This wheel makes the suction in a robot vacuum: 1300 Pa at 15,000 rpm, with air entering from above along the axis. Heights are from the floor of its housing.

- Shaft: 3 mm steel, ending 6.8 mm up, with a straight knurl of 3.05 mm from 1.8 to 6.5 mm. Torque 7 mN m, at most 15.
- A separate ring closes the blades from above. Its flat underside, 7.0 mm up, runs from radius 13.5 to 29 mm; a lip of 29 mm inner radius hangs 0.8 mm from it. Its inlet is 26 mm across.
- Housing: nearest side wall at radius 32 mm, lid at 9.4 mm.
- Rotation anticlockwise, seen from above.
- Fine dust that passes the filter; air up to 50 °C.
- It must run true enough for a motor with small ball bearings.
- Yearly need: 500,000.

At a radius of 29 mm the tip speed is 45.6 m/s, and 1300 Pa is then 52 % of ρu². Backward-curved blades can give that, so I lean them back by 36° from root to tip.

There are 21 blades, 5 mm high, from radius 13.5 to 28.8 mm, so they end just inside the ring's lip. Measured along the circle, they are 1.3 mm thick at the root, where about 2.7 mm of passage remains between them. Small fillets tie them to a back plate of 1.2 mm, which runs 0.8 mm above the floor.

Glass-filled nylon keeps its shape at speed; the spin itself stresses the plate by only 2 to 3 MPa. It also lets the ring be welded to the blade tops. These end level with the ring's underside, and flat they would leave the weld nothing to melt. So each blade top, about 1 mm wide, has a pointed ridge along it, 0.4 mm high and 0.5 mm wide, which ultrasonic welding melts down until the ring sits at 7.0 mm.

The hub has a blind bore of 2.97 mm, 6 mm deep, pressed over the knurl. All blades stand straight up from the plate and draw out of one mould half, so the wheel needs no slides. Its balance is to be tested.

The part in CadQuery (millimetres):

```python
"""Impeller. Z is its axis; the housing's floor, from which the brief counts heights, lies at z = 41.6."""

from math import cos, degrees, radians, sin
import cadquery as cq

WALL = 2
DRAFT = 0.6
IMPELLER_R = 29
IMPELLER_BLADES = 21
EYE_D = 26
SCROLL_Z = 40
SCROLL_TOP = 51
FAN_PLATE_Z = 29
FAN_SHAFT_END = 19.4


def polar(r, angle, centre=(0, 0)):
    return centre[0] + r * cos(radians(angle)), centre[1] + r * sin(radians(angle))


def turned(*profile, start=0, end=360):
    """A profile of (r, z), revolved about Z."""
    solid = cq.Workplane("XZ").polyline(profile).close().revolve(end - start, (0, 0, 0), (0, 1, 0))
    return solid.rotate((0, 0, 0), (0, 0, 1), start)


def around(body):
    """One copy of the body for each blade."""
    shape = body.val()
    return cq.Workplane("XY").polarArray(0, 0, 360, IMPELLER_BLADES).eachpoint(lambda loc: shape.moved(loc))


BLADE_Z, BLADE_COVE = (SCROLL_Z + 3.6, SCROLL_TOP - 2.4), 0.6
RIDGE_W, RIDGE_H = 0.5, 0.4  # along each blade's top; it melts when the ring is welded on


def make_impeller():
    low, high = BLADE_Z
    root, middle, tip = EYE_D / 2 + 0.5, 21, IMPELLER_R - 0.2
    lead = [degrees(0.65 / r) for r in (root, middle, tip)]
    blade = (
        cq.Workplane("XY", origin=(0, 0, low))
        .moveTo(*polar(root, -lead[0]))
        .threePointArc(polar(middle, -19 - lead[1] * 1.2), polar(tip, -36 - lead[2] * 1.4))
        .lineTo(*polar(tip, -36 + lead[2] * 1.4))
        .threePointArc(polar(middle, -19 + lead[1] * 1.2), polar(root, lead[0]))
        .close()
        .extrude(high - low, taper=DRAFT)
    )

    # the blade's middle line
    spine = cq.Edge.makeThreePointArc(
        cq.Vector(*polar(root, 0)), cq.Vector(*polar(middle, -19)), cq.Vector(*polar(tip, -36))
    )
    r, centre = spine.radius(), spine.arcCenter()
    # the ridge stops short of the blade's ends
    start, end = [degrees((spine.positionAt(k) - centre).getAngle(cq.Vector(1, 0, 0))) for k in (0.97, 0.03)]
    ridge = turned(
        (r - RIDGE_W / 2, high), (r + RIDGE_W / 2, high), (r, high + RIDGE_H), start=start, end=end
    ).translate((centre.x, centre.y, 0))

    impeller = turned(
        (0, low - 1.2),
        (IMPELLER_R + WALL, low - 1.2),
        (IMPELLER_R + WALL, low),
        (6, low),
        (3.4, low + 1),
        (3.1, high + 1.2),
        (0, high + 1.2),
    ).union(around(blade))

    # the blades' roots; the closed edges at this level are the hub's and the rim's
    impeller = (
        impeller.edges()
        .filter(lambda e: abs(e.Center().z - low) < 0.01 and not e.IsClosed())
        .fillet(BLADE_COVE)
    )
    envelope = cq.Workplane("XY", origin=(0, 0, SCROLL_Z)).circle(IMPELLER_R).extrude(SCROLL_TOP - SCROLL_Z)
    impeller = impeller.intersect(envelope).union(around(ridge))

    # the shaft's blind hole, with a lead-in at the mouth
    d, mouth, floor = 2.97, low - 1.2, FAN_PLATE_Z + FAN_SHAFT_END
    bore = turned((0, mouth), (d / 2 + 0.3, mouth), (d / 2, mouth + 0.3), (d / 2, floor), (0, floor))
    return impeller.cut(bore)


result = make_impeller()
```
